A tool that holds moulds tilts between two fork arms. On its left side this piece joins the pivot to a steel hanger on the tool, at one of three heights.

Datum: the tilt axis; y from the tool's middle, x forward, z up.
- The hanger is 45 wide and 15 thick, outer face at y = 110, with M8 threads 13 mm apart in height. One M8 x 35 countersunk screw in a 26 x 5 mm cap holds it, 28 above the axis. The tool's plate ends at y = 95.
- The pivot is a 12 x 20 shoulder screw, M10 x 16, head underside at y = 150. The arm's inner face is at 137.5, and weld pull, plate and coat may shift it 2.5 either way.
- A 5.5 mm pin, the 4.3 mm long dog point of an M8 x 16 set screw in the arm, 17 below the axis with its tip at y = 131.5, must stop the tilt at -1° and 91°, front down.
- Loads: 190 N on the pivot, 25 N·m at the stop.
- Forty a year.

One screw holds the hanger, so something else must stop the block from turning on it. I mill a 45.2 mm channel between two cheeks that reach 14 mm along the hanger's edges. They carry the stop's 25 N·m and still let the hanger move to another hole.

The web outside the channel is 25 mm thick, from y = 110 to 135. That leaves 2.5 mm to the arm, which is its shift. The M8 screw then has 10 mm in the hanger, and its cap lies flush in a recess.

The shoulder screw seats in a 12 mm recess 5 deep, with M10 behind it through the rest of the web.

A quarter-circle groove, 6.5 wide at 17 mm radius and 6 deep, takes the stop pin. The pin is only 4.3 long, so if the set screw kept one place in the arm, the M8 thread behind the pin would foul the groove at the stops with the arm more than 0.8 mm inward. I therefore have the screw set once the arm is fitted, wherever the arm has come to lie: it is turned until its tip stands 3.5 mm deep in the groove, which puts its outer end 12.5 mm from the block's face. Medium thread-locker holds it there, since it tightens against nothing. At the stop the pin presses with about 1.5 kN, or 76 MPa at that depth. With the arm fully outward and the screw left unset it would be 270 MPa, so I choose 7075.

The model, in CadQuery:

```python
"""Pivot block."""

from math import cos, degrees, radians, sin
import cadquery as cq

TILT_RANGE = 90
CLEAR = {3: 3.4, 4: 4.5, 5: 5.5, 6: 6.6, 8: 9, 10: 11, 12: 13.5, 16: 17.5}
PIN_CAP_D, PIN_CAP_T = 26, 5
FORK_T = 10
FORK_INSIDE = 137.5
FORK_OUTSIDE = FORK_INSIDE + FORK_T
FORK_END_R = 24
TILT_STOP_R, TILT_DOG, TILT_GROOVE_W, TILT_OVER = 17, 5.5, 6.5, 1  # the stops lie a degree past each end of the 90 degree range
FORK_FLOAT = 2.5
TRUNNION_D = 12
TRUNNION_L = 20
TOOL_L = 210
TOOL_W = 190
HANGER_W = 45
HANGER_T = 15
CHEEK = 14
BLOCK_X, BLOCK_Y, BLOCK_TOP, BLOCK_WING_Z, BLOCK_SCREW_Z = 39, FORK_INSIDE - FORK_FLOAT, 66, 5, 28
BLOCK_WEB = BLOCK_Y - TOOL_W / 2 - HANGER_T
BLOCK_T = BLOCK_WEB + CHEEK
TRUNNION_Y = FORK_OUTSIDE + FORK_FLOAT
TRUNNION_SEAT = BLOCK_Y + TRUNNION_L - TRUNNION_Y


def turn(x, y, angle):
    a = radians(angle)
    return x * cos(a) - y * sin(a), x * sin(a) + y * cos(a)


r, w, wing = FORK_END_R, BLOCK_X, BLOCK_WING_Z
lobe = [(-w, wing, 5), (-r, wing, 7), (-r, -r, 20), (r, -r, 20)]  # behind the fork's end
# the third number rounds that corner
points = [(w, wing, 5), (w, 44, 14), (20, BLOCK_TOP, 10), (-20, BLOCK_TOP, 10), (-w, 44, 14), *lobe, (r, wing, 7)]

piece = (
    cq.Workplane("XZ", origin=(0, BLOCK_Y, 0))
    .polyline([(x, z) for x, z, _ in points])
    .close()
    .extrude(BLOCK_T)
)
for x, z, radius in points:
    corner = cq.selectors.NearestToPointSelector((x, BLOCK_Y - BLOCK_T / 2, z))
    piece = piece.edges("|Y").edges(corner).fillet(radius)

web = cq.Workplane("XZ", origin=(0, BLOCK_Y - BLOCK_WEB, 0))
piece = piece.cut(web.rect(HANGER_W + 0.2, 3 * BLOCK_TOP).extrude(CHEEK))
piece = piece.cut(web.center(0, wing - BLOCK_TOP / 2).rect(TOOL_L, BLOCK_TOP).extrude(CHEEK))

piece = (
    piece.copyWorkplane(cq.Workplane("ZX", origin=(0, BLOCK_Y, 0)))
    .pushPoints([(BLOCK_SCREW_Z, 0)])
    .cboreHole(CLEAR[8], PIN_CAP_D + 0.2, PIN_CAP_T, BLOCK_WEB)
)
piece = (
    piece.copyWorkplane(cq.Workplane("ZX", origin=(0, BLOCK_Y, 0)))
    .pushPoints([(0, 0)])
    .cboreHole(10, TRUNNION_D, TRUNNION_SEAT, BLOCK_WEB)  # ISO 7379 shoulder screw, M10
)

# the stop screw runs in this groove, its tip set 3.5 deep once the arm is fitted
short = degrees((TILT_GROOVE_W - TILT_DOG) / 2 / TILT_STOP_R) - TILT_OVER
start, middle, end = 270 + short, 270 + TILT_RANGE / 2, 270 + TILT_RANGE - short
groove_r = TILT_GROOVE_W / 2
inner, outer = TILT_STOP_R - groove_r, TILT_STOP_R + groove_r
groove = (
    cq.Workplane("XZ", origin=(0, BLOCK_Y, 0))
    .moveTo(*turn(outer, 0, start))
    .threePointArc(turn(outer, 0, middle), turn(outer, 0, end))
    .threePointArc(turn(TILT_STOP_R, groove_r, end), turn(inner, 0, end))
    .threePointArc(turn(inner, 0, middle), turn(inner, 0, start))
    .threePointArc(turn(TILT_STOP_R, -groove_r, start), turn(outer, 0, start))
    .close()
    .extrude(6)
)

result = piece.cut(groove)
```
